In each of a residual-current breaker's two trip magnets, a plunger is drawn toward a fixed pole. This part is that pole.

Datum: magnet's axis and the outer face of its steel yoke; x outward (mm).

- Sit firmly in the yoke's 5.4 mm hole, x -1 to 0.
- Enter the plunger's tube, bore 5.25 mm, which begins at x -1 and runs inward.
- Stop the 5 mm plunger after 3 mm of travel. Its face rests at x -9.
- Seat the return spring, 2.4 mm outside and at least 1.8 mm inside, 8 mm from the resting plunger's face.
- Let a 1.5 mm striker pin slide through on the axis.
- Pass the plunger's blows to a rib of the case at x 0.85.
- Carry the magnet's flux from yoke to plunger.
- Quantity: two per breaker, 600,000 a year.

C10C is a low-carbon steel: it carries flux well and flows cold. At 600,000 a year the core is cold headed, then its web is pierced, its seat knurled and the whole zinc plated.

The pole face stands at x -6, which leaves the 3 mm stroke. A spring between the two faces would keep them apart, so it sits in a cup 2.7 mm wide and 5 mm deep. The cup's floor is the spring's seat at x -1. The ring round the cup still gives 0.785 x (5.15² - 2.7²) = 15 mm² of pole.

The 5.15 mm shank enters the tube with 0.1 mm of play. Behind it a 5.42 mm knurl grips the yoke's 5.4 mm hole. The 6.6 mm flange meets the yoke's outer face and so sets the stroke. The plunger's blows push the core outward, where the press fit alone would have to hold it; the 0.8 mm flange meets the rib after 0.05 mm.

A 1.7 mm hole lets the striker through.

The model, in build123d:

```python
"""Core, revolved about z. The brief's x runs along z here, and the yoke's outer face lies at z = -2."""

from build123d import *

MAGNET_SPRING = (0.3, 2.4, 12, 12, 8)  # 3 N: the release picks up at about 410 A, curve C
YOKE_X = (-17, -2)
YOKE_T = 1
TUBE_BORE = 5.25
TUBE_END = -20.8
TUBE_FLOOR = 0.8
PLUNGER_L = 9
STROKE = 3
CORE_FLANGE = (6.6, 0.8)
PLUNGER_FACE = TUBE_END + TUBE_FLOOR + PLUNGER_L


def outline(*corners, mode=Mode.ADD):
    """A polygon; a third number rounds that corner."""
    face = Face(Wire.make_polygon([c[:2] for c in corners]))
    for x, z, r in (c for c in corners if len(c) > 2):
        face = face.fillet_2d(r, [face.vertices().sort_by_distance((x, z, 0))[0]])
    add(face if face.normal_at().Z > 0 else -face, mode=mode)


TUBE_MOUTH = YOKE_X[1] - YOKE_T
CORE_FACE, CORE_END, CORE_CUP, YOKE_HOLE = PLUNGER_FACE + STROKE, YOKE_X[1] + CORE_FLANGE[1], MAGNET_SPRING[1] / 2 + 0.15, TUBE_BORE + 0.15
CORE_D, CORE_SEAT = TUBE_BORE - 0.1, YOKE_HOLE + 0.02  # knurled
CORE = [(CORE_CUP, CORE_FACE), (CORE_D / 2, CORE_FACE), (CORE_D / 2, TUBE_MOUTH), (CORE_SEAT / 2, TUBE_MOUTH), (CORE_SEAT / 2, YOKE_X[1]),
        (CORE_FLANGE[0] / 2, YOKE_X[1]), (CORE_FLANGE[0] / 2, CORE_END), (0.85, CORE_END), (0.85, PLUNGER_FACE + MAGNET_SPRING[4]),
        (CORE_CUP, PLUNGER_FACE + MAGNET_SPRING[4])]
profile = CORE

with BuildPart() as part:
    with BuildSketch(Plane.XZ):
        outline(*profile)
    revolve(axis=Axis.Z)

result = part.part
```
